- Job: end cheek of a winch drum that stores 70 m of 3 mm power tether. Two a drum, 200 a year. Datum: the drum's axis, mm.
- Hub: spigot 34 across and 4 long, collar 68 across on the inner face, four M4 threads on a 56 circle at 45°.
- Core tube: 150 outside, 2 wall, butted against the inner face. Four bars inside it take M5 screws on a 135.8 circle at 45°.
- The tether is wound to 168 across. It pulls up to 100 N at a landing, and up to 194 N when jolts tug at the stowed aircraft and the drum's brake holds it. It must not climb over the edge or chafe on it.
- The tether carries up to 5 A, and its inner layers need air.
- Room: 105 in radius.
- Damp surroundings.

A plain disc is enough here: 4 mm 5052, as thick as the hub's spigot is long, laser-cut and left flat. At 190 mm across it stands 11 mm above the full coil, more than three tethers, so a loose turn stays on the drum. After cutting it's tumbled, which rounds the burr that would otherwise saw at the tether.

The centre hole is 34.3 mm, so the hub's spigot locates the disc and the screws only clamp it. Screw holes have clearance.

Four slots, 56 x 28 mm, open the inside of the core to the air. They lie between radii of 38 and 68 mm, clear of both the hub's collar and the core's wall. Between them stay four spokes about 26 mm wide, on the same 45° lines as the hub screws and bars, so the pull passes straight from core to hub.

The part in build123d (millimetres):

```python
"""Drum flange."""

import math
from build123d import *

CLEAR = {3: 3.4, 4: 4.5, 5: 5.5, 6: 6.6, 8: 9}  # ISO 273 medium
PLATE_T = 4
FLANGE_D = 190
BAR_R = 67.9
HUB_SCREW_R = 28
HUB_SPIGOT = 34


def circle_of(r, count, start=0):
    return [(r * math.cos(math.radians(start + k * 360 / count)), r * math.sin(math.radians(start + k * 360 / count))) for k in range(count)]


def spots(place, points, z=0):
    return [place * Pos(x, y, z) for x, y in points]


HUB_SCREW_XY, BAR_XY = circle_of(HUB_SCREW_R, 4, 45), circle_of(BAR_R, 4, 45)


def holes(places, d, depth=12):
    with Locations(*places):
        Cylinder(d / 2, 2 * depth, mode=Mode.SUBTRACT)


with BuildPart() as flange:
    with BuildSketch():
        Circle(FLANGE_D / 2)
        Circle(HUB_SPIGOT / 2 + 0.15, mode=Mode.SUBTRACT)
        with PolarLocations(52, 4):
            SlotOverall(56, 28, rotation=90, mode=Mode.SUBTRACT)  # air for the coil
    extrude(amount=PLATE_T)
    holes(spots(Pos(), HUB_SCREW_XY), CLEAR[4])
    holes(spots(Pos(), BAR_XY), CLEAR[5])

result = flange.part
```
